This plate carries one drone engine, upright, on four rubber mounts. Datum: the crankshaft's axis; x and y in the plate.

- Rubber mounts with M6 studs: (±75, ±75).
- Crankcase: four M6 screws from below at (±28, ±48), through spacers, and a 35 mm round pilot on the axis.
- Starter: 46 mm body standing at (-13.9, 99), with a 22 mm pilot and M4 screws 17 mm either side in x. It reacts 13 N m.
- Throttle servo's bracket: two M4 screws from above at (-10, -72) and (-10, -108). Its foot is 56 mm long in y, about y -90.
- Speed pickup: M8 x 1 thread at (0, -26).
- Two spark leads pass at (-54, 74) and (54, -74) in split grommets for 12 mm holes. They are laid in from the side, with their caps on.
- The propeller pulls 430 N upward; the engine shakes.
- Heat, petrol and rain. 360 a year.

Everything here lies in one plane, so a flat laser-cut plate is enough. I use 4 mm 7075-T6, tumbled and clear anodised.

Thrust runs from the crankcase screws to the mounts. Each corner takes 430 / 4 = 108 N over 54 mm, or 5.8 N m. At the crankcase screw the narrowest corner is about 40 mm wide, 34 mm after the hole, which gives about 65 MPa. The strong alloy keeps a wide margin for the engine's shaking, which also needs measuring.

The sides are cut in to x ±40 between the mounts, where little load passes. A lobe at the rear carries the starter, and a narrow tongue at the front carries the servo's bracket.

The spark leads get open notches: a 12 mm round seat with a 6 mm throat to the edge, so a lead goes in without taking off its cap. The pilot hole is 35.3 mm, an easy fit. The two M4 threads and the M8 x 1 thread are made in a jig after cutting.

The model, in OpenSCAD:

```openscad
// Engine plate.

$fn = 96;

SIDES = [1, -1];
CLEAR_M4 = 4.5;  // ISO 273 medium
CLEAR_M6 = 6.6;
MOUNT = 75;  // isolators on a square of twice this
LEAD_HOLE = [-54, 74];
LEAD_D = 12;
LEAD_THROAT = [6, 55];  // an open notch; its throat's width and heading
TIE = [28, 48];
REGISTER_D = 35;
INTAKE_FACE = 52;
BED_T = 4;
MODULE = 2;
GEAR_TEETH = 80;
PINION_TEETH = 20;
MAGNET_R = 26;
STARTER_ANGLE = 98;
STARTER_D = 46;
STARTER_PILOT = 22;
STARTER_SCREW = 17;
REED_L = 28;
CARB_L = 40;
THROTTLE_Y = -(INTAKE_FACE + REED_L + CARB_L / 2);
SERVO_Y = THROTTLE_Y + 10;
SERVO_FACE = 10;
BRACKET_W = 56;
BRACKET_SCREW = [-10, 18];

function polar(r, a) = [r * cos(a), r * sin(a)];
function unit(v) = v / norm(v);

STARTER_AT = polar(MODULE * (GEAR_TEETH + PINION_TEETH) / 2, STARTER_ANGLE);

// Points of the arc that rounds the corner `here` between its neighbours.
function corner(before, here, after, r) =
    let (
        back = unit(before - here),
        on = unit(after - here),
        half = acos(back * on) / 2,
        centre = here + unit(back + on) * r / sin(half),
        start = here + back * r / tan(half) - centre,
        from = atan2(start.y, start.x),
        sweep = sign(cross(on, back)) * (180 - 2 * half),
        steps = ceil($fn * abs(sweep) / 360)
    )
    [for (i = [0:steps]) centre + polar(r, from + sweep * i / steps)];

// A face through corners [x, y, radius], counterclockwise.
module outline(points) {
    n = len(points);
    xy = [for (p = points) [p.x, p.y]];
    polygon([
        for (k = [0:n - 1])
            each corner(xy[(k + n - 1) % n], xy[k], xy[(k + 1) % n], points[k].z)
    ]);
}

module grid(x, y) {
    for (i = SIDES, j = SIDES)
        translate([i * x, j * y]) children();
}

edge = MOUNT + 13;
tongue = SERVO_Y - BRACKET_W / 2;
lobe = STARTER_AT.y + STARTER_D / 2 + 2;

right = [
    [edge, -edge, 12],
    [edge, -MOUNT + 14, 12],
    [40, -28, 12],
    [40, 28, 12],
    [edge, MOUNT - 14, 12],
    [edge, edge, 12]
];
rear = [
    [MOUNT - 14, edge, 12],
    [STARTER_AT.x + 26, 62, 10],
    [STARTER_AT.x + 26, lobe, 24],
    [STARTER_AT.x - 26, lobe, 24],
    [STARTER_AT.x - 26, 72, 5],
    [14 - MOUNT, edge, 12]
];
left = [for (k = [len(right) - 1:-1:0]) [-right[k].x, right[k].y, right[k].z]];
front = [
    [14 - MOUNT, -edge, 12],
    [BRACKET_SCREW.x - 10, -60, 8],
    [BRACKET_SCREW.x - 10, tongue, 5],
    [SERVO_FACE + 2, tongue, 5],
    [SERVO_FACE + 2, -58, 8],
    [MOUNT - 14, -edge, 12]
];

module lead_notch() {
    translate(LEAD_HOLE) rotate(LEAD_THROAT[1]) {
        circle(d = LEAD_D);
        translate([0, -LEAD_THROAT[0] / 2]) square([LEAD_D, LEAD_THROAT[0]]);
    }
}

module bed_holes() {
    for (s = SIDES)
        translate([BRACKET_SCREW.x, SERVO_Y + s * BRACKET_SCREW.y]) circle(d = 4);
    translate([0, -MAGNET_R]) circle(d = 8);
}

linear_extrude(BED_T)
    difference() {
        outline(concat(right, rear, left, front));
        circle(REGISTER_D / 2 + 0.15);
        grid(MOUNT, MOUNT) circle(d = CLEAR_M6);
        grid(TIE[0], TIE[1]) circle(d = CLEAR_M6);
        for (turn = [0, 180])
            rotate(turn) lead_notch();
        translate([-4, 50]) circle(13);
        translate(STARTER_AT) {
            circle(STARTER_PILOT / 2 + 0.1);
            for (s = SIDES)
                translate([s * STARTER_SCREW, 0]) circle(d = CLEAR_M4);
        }
        bed_holes();
    }
```
